This plate closes the lower end of a post driver's mast; 120 a year. Datum is the mast's centre, with "front" toward the post.

- Above: two channel rails, 150 mm deep, backs outward and 400 mm apart over them. A hoist cylinder stands in the middle on two lugs, 37 mm in front of and behind the centre and each 110 mm long across the mast. It presses down with 75 kN.
- Below: two ribs, 20 thick and 40 high, run across the full 400 mm, 22 in front of and 45 behind the centre. A 12 mm sole closes them underneath.
- Also below: a hinge bar, 40 mm square and 174 long, centred 100 in front. Arms beside it, out to ±100, bear up against your plate.

For assembly the mast is lowered through a frame 164 x 414 mm inside, whose front is open for 280 mm.

Alone, no reasonable plate would carry 75 kN across this span. At 20 mm, with the load taken at mid-span, it would see 75 x 0.39 / 4 = 7.3 kN m and over 700 MPa. So I treat it as the top of a box with the ribs and the sole. The box is 72 mm high, and the same moment gives about 72 MPa.

The plate is 20 mm S355, plasma cut, welded and painted. Its body is 150 x 400 mm, the outline of the two rails, and passes through the assembly frame with 7 mm to spare all round.

The hinge bar lies too far forward for that outline. A toe 212 mm wide therefore reaches 15 mm further and covers 10 mm of the bar for its weld. The arms bear up under the toe and the body behind it. At 212 mm it passes the frame's 280 mm opening.

The part in FreeCAD (millimetres):

```python
"""Mast foot."""

import FreeCAD as App
import Part
from FreeCAD import Vector

PLATE, THICK = 12, 20
MAST_DEPTH = 150
MAST_Y = 200
FOOT_BAR_L = 174
FOOT_TOE = 15
GUIDE_Y = (FOOT_BAR_L + PLATE) / 2 + 1
thickness = THICK

plate = Part.makeBox(MAST_DEPTH, 2 * MAST_Y, thickness,
                     Vector(-MAST_DEPTH / 2, -MAST_Y, -thickness / 2))
toe = Part.makeBox(2 * FOOT_TOE, 2 * (GUIDE_Y + PLATE), thickness,
                   Vector(-MAST_DEPTH / 2 - FOOT_TOE, -(GUIDE_Y + PLATE), -thickness / 2))

result = plate.fuse(toe).removeSplitter()
Part.show(result)
```
